A gripper's finger is swung by this link, which joins a worm wheel to a jaw. The pivot's axis is zero, with y along the link.

The pivot is a 10 mm pin. The wheel on it is 18 mm wide and 63.5 mm across, and is tied to the link by two spring pins, 6 × 26 mm, at y = ±13; their ends taper over 1.3 mm. The whole runs in a slot 27.8 mm wide. A rubber wiper lies on the slot's floor, and its face is 19.6 mm from the pivot's axis. At y = 168 the jaw's tongue, 16 mm wide, hangs on an 8 mm pin that must sit tight in the link.

A second link, 16 mm wide, swings parallel to this one; the gap between their centre lines narrows to 35 mm. The jaw pushes back with up to 910 N across the link. Expect rain, mud and knocks. We build 80 a year.

At 910 N the wheel has to pass 153 N m into the link. Over two pins 26 mm apart that is 5.9 kN each. Only 2.65 mm of each pin's full diameter bears in either cheek, so the pressure is about 190 MPa. This decides the material: 7075-T6, milled from a block.

The link is 27.5 mm wide and forked at both ends. An 18.1 mm slot over the wheel leaves cheeks of 4.7 mm, and a 16.2 mm slot over the jaw's tongue leaves 5.65 mm.

Seen from the side, it tapers from a 38 mm boss, which clears the wiper by 0.6 mm, to 18 mm at the jaw. Where the wheel's slot ends, at y = 38.5, it is still 26.5 mm deep: 910 × 129.5 / 1,100 = 107 MPa.

The wheel sets that slot's length. It reaches y = 31.75 at full width, and the slot's 6.5 mm end corners begin at y = 32, 0.25 mm beyond its teeth. In a slot 1.5 mm shorter the teeth would foul the corners by 0.07 mm, and the wheel would stop about 0.45 mm short of its pin holes.

The forks are cut last, while the block is still stiff for the other cuts.

The model, in CadQuery:

```python
"""Drive link. Forked over its worm wheel and over the jaw; y runs along it."""

import cadquery as cq

DOWEL_FIT = 0.02
SLIP = 0.03  # a sliding seat's play, added here to the pivot's hole
SMALL_WHEEL_W = 18
FINGER_L = 168
LINK_HALF = 13.75
TONGUE_HALF = 8
FINGER_PIN = 10
WHEEL_PINS = [(0, -13), (0, 13)]
SPRING_PIN_D = 6


def fork_gap(y0, y1, width):
    """A round-cornered slot across the link, from y0 to y1."""
    return (
        cq.Workplane("XY")
        .box(60, y1 - y0, width, centered=(True, False, True))
        .edges("|X")
        .fillet(6.5)
        .translate((0, y0, 0))
    )


link = (
    cq.Workplane("XY")
    .moveTo(-18.7, 3)
    .lineTo(18.7, 3)
    .lineTo(9, 66)
    .lineTo(9, FINGER_L)
    .threePointArc((0, FINGER_L + 9), (-9, FINGER_L))
    .lineTo(-9, 66)
    .close()
    .extrude(LINK_HALF, both=True)
    .edges(cq.selectors.BoxSelector((-10, 65, -1), (10, 67, 1)))
    .fillet(60)
    .union(cq.Workplane("XY").circle(38 / 2).extrude(LINK_HALF, both=True))
)

link = link.cut(fork_gap(-40, 38.5, SMALL_WHEEL_W + 0.1))  # its corners begin beyond the wheel's teeth
link = link.cut(fork_gap(FINGER_L - 30, FINGER_L + 30, 2 * (TONGUE_HALF + 0.1)))

link = (
    link.faces(">Z").workplane(origin=(0, 0, 0))
    .pushPoints([(0, FINGER_L)])
    .hole(8 - DOWEL_FIT)
    .faces(">Z").workplane(origin=(0, 0, 0))
    .hole(FINGER_PIN + SLIP)
    .faces(">Z").workplane(origin=(0, 0, 0))
    .pushPoints(WHEEL_PINS)
    .hole(SPRING_PIN_D)
)

result = link
```
